Join a cylinder rod to the lift shaft above and lead its wires out. Heights run from the rod's end.

The rod's stud has a 20 mm foot up to 6, a 10 mm neck and a 20 × 6 head from 13.05, and needs 1 mm sideways. The shaft, 19.96 with a 14 bore, starts at 92, with an 18 neck at 112.25 to 117.75 and a collar from 122; its angle is set at assembly.

Frame walls stand 21 either side. In front, a guide plate lies 31 off the axis, from 27 to 122, with M4 holes 10 either side at 31.5 and 117.5, a pin hole 12 left at 97, a wire hole at 104, and live pins 7 left at 54 and 68, 6 long. Two 2.6 mm leads arrive; a cable leaves rearward through an M12 gland. Load 1,130 N; 200 yearly.

One block of 6061, milled on six sides, does all the jobs. It is 115 mm long and stays 2 mm clear of the frame walls.

At the bottom, a T-slot open to the rear takes the stud: 12 mm wide through a 6 mm lip, then 22 wide and 6.1 high. That gives 1 mm sideways and 0.1 mm of end play. The head bears on about 145 mm² of lip, 8 MPa at 1,130 N.

The shaft sits 30 mm deep in a 20 mm bore, made before slitting. One slit parts the jaws and a cross slit frees them from the floor. Two M5 screws at an assumed 4 kN each hold 2 × 4 × 0.15 × 2 = 2.4 kN at any angle. An M5 set screw enters the shaft's neck as a second hold.

Below the shaft, a well 51 × 24 mm gives the leads room to turn and clears the live pins. A channel leads up to the wire hole. A ledge under the guide plate sets its height.

CAD program (build123d, mm):

```python
"""Carriage.

Z runs up from its underside, 7 above the rod's end. Names in _z or _zs, and the heights of the slider's screws and dowel, read 66 more than the brief's heights.
X points to the front, Y to the right as seen from there: far is the rear, low the left and top the right. The slider is the guide plate.
"""

from math import radians, tan
from build123d import *

edge = 0.5  # chamfer on turned edges and seats
drill_point = 140
pitch = {3: 0.5, 4: 0.7, 5: 0.8, 6: 1, 10: 1.5, 12: 1.75}
clearance = {3: 3.4, 4: 4.5, 5: 5.5, 6: 6.6}
dowel_l = 10
dowel_press = 2.98
dowel_depth = dowel_l / 2 + 1
carriage_z, carriage_l = 73, 115
carriage_far, carriage_face, carriage_low, carriage_top = -14, 31, -19, 14
clamp_l, clamp_far, clamp_top = 30, -20, 19
slit_w, cross_slit_w, cross_slit_to = 3, 2, 12
ledge_l, ledge_face, ledge_top, ledge_back, ledge_r = 20, 38, 8, 20, 5.5
pinch_x, pinch_sink, pinch_counterbore, pinch_l = -14, 6, 9, 25
pinch_zs, key_z = (167, 181), 181
wire_z = 170
tee_lip, tee_w, tee_h, tee_neck = 6, 22, 6.1, 12  # the floating joint's T-slot
well_y, well_z, well_l, well_w, well_r, well_floor = -4, 127.5, 51, 24, 7.5, -5  # room behind the terminals
drop_l, channel_w, channel_floor = 11, 12, 15  # the leads drop out of the shaft's end into the well, and rise under the slider to its hole
gland_y, gland_z = -7, 139
slider_screws, slider_thread = [(y, z) for z in (97.5, 183.5) for y in (-10, 10)], 8.5
slider_dowel = (-12, 163)
shaft_size = 20
shaft_bore = 14


class Drilled(BasePartObject):
    """A blind hole that ends in the drill's point."""

    def __init__(self, d, depth):
        point = d / 2 / tan(radians(drill_point / 2))
        tool = Solid.make_cylinder(d / 2, depth, -Plane.XY) + Solid.make_cone(d / 2, 0, point, (-Plane.XY).offset(depth))
        super().__init__(tool, mode=Mode.SUBTRACT)


def drilled_for(size, depth):
    """How deep the tap drill goes under a thread."""
    return depth + 2 * pitch[size]


def tapped(size, depth):
    """A blind metric thread at the current places."""
    Hole(size / 2, depth)
    Drilled(size - pitch[size], drilled_for(size, depth))


def rims(builder, *wanted):
    """The round edges about Z at these (diameter, height)."""
    return [e for e in builder.edges().filter_by(GeomType.CIRCLE) for d, z in wanted if abs(e.radius - d / 2) < 1e-3 and (e.arc_center - Vector(0, 0, z)).length < 1e-3]


def facing(at, outward):
    """A place on a face, with its Z along the face's normal."""
    return Location(Plane(origin=at, z_dir=outward))


clamp = carriage_l - clamp_l
near_face, far_face = (Plane(origin=(x, 0, -carriage_z), x_dir=(0, 1, 0), z_dir=(1, 0, 0)) for x in (carriage_face, carriage_far))
with BuildPart() as carriage:
    with Locations((carriage_far, carriage_low, 0)):
        Box(carriage_face - carriage_far, carriage_top - carriage_low, carriage_l, align=Align.MIN)
        Box(ledge_face - carriage_far, carriage_top - carriage_low, ledge_l, align=Align.MIN)
    with Locations((clamp_far, carriage_low, clamp)):
        Box(carriage_face - clamp_far, clamp_top - carriage_low, clamp_l, align=Align.MIN)
    with BuildSketch(Plane.ZX.offset(ledge_top)), Locations((ledge_l, ledge_back)):
        RectangleRounded(2 * ledge_l, 2 * ledge_l, ledge_r, align=(Align.MAX, Align.MIN))
    extrude(amount=carriage_top, mode=Mode.SUBTRACT)
    # seat of the lift shaft; one slit parts the jaws, the other frees them from the seat's floor
    with Locations((0, 0, carriage_l)):
        Hole(shaft_size / 2, clamp_l)
    chamfer(rims(carriage, (shaft_size, carriage_l)), edge)
    with Locations((clamp_far, 0, clamp)):
        Box(-clamp_far, slit_w, clamp_l, align=(Align.MIN, Align.CENTER, Align.MIN), mode=Mode.SUBTRACT)
        Box(cross_slit_to - clamp_far, clamp_top - carriage_low, cross_slit_w, align=(Align.MIN, Align.CENTER, Align.MIN), mode=Mode.SUBTRACT)
    with Locations(*[facing((pinch_x, clamp_top, z - carriage_z), (0, 1, 0)) for z in pinch_zs]):
        CounterBoreHole(clearance[5] / 2, pinch_counterbore / 2, pinch_sink, clamp_top)
        tapped(5, pinch_sink + pinch_l + 1)
    with Locations(facing((0, clamp_top, key_z - carriage_z), (0, 1, 0))):
        Hole(5 / 2, clamp_top)
    # T-slot of the floating joint, open to the far side
    for width, start, height in ((tee_neck, 0, tee_lip), (tee_w, tee_lip, tee_h)):
        with BuildSketch(Plane.XY.offset(start)):
            SlotCenterPoint((carriage_far, 0), (0, 0), width)
        extrude(amount=height, mode=Mode.SUBTRACT)
    # ways for the wires, and what holds the slider
    with BuildSketch(near_face), Locations((well_y, well_z)):
        RectangleRounded(well_w, well_l, well_r)
    extrude(amount=well_floor - carriage_face, mode=Mode.SUBTRACT)
    with BuildSketch(near_face):
        SlotCenterPoint((0, well_z + well_l / 2), (0, wire_z), channel_w)
    extrude(amount=channel_floor - carriage_face, mode=Mode.SUBTRACT)
    with Locations((0, 0, clamp)):
        Hole(shaft_bore / 2, drop_l)
    with BuildSketch(far_face), Locations((gland_y, gland_z)):
        Circle(12 / 2)
    extrude(amount=well_floor - carriage_far, mode=Mode.SUBTRACT)
    with Locations(near_face):
        with Locations(*slider_screws):
            tapped(4, slider_thread)
        with Locations(slider_dowel):
            Drilled(dowel_press, dowel_depth)

result = carriage.part
```
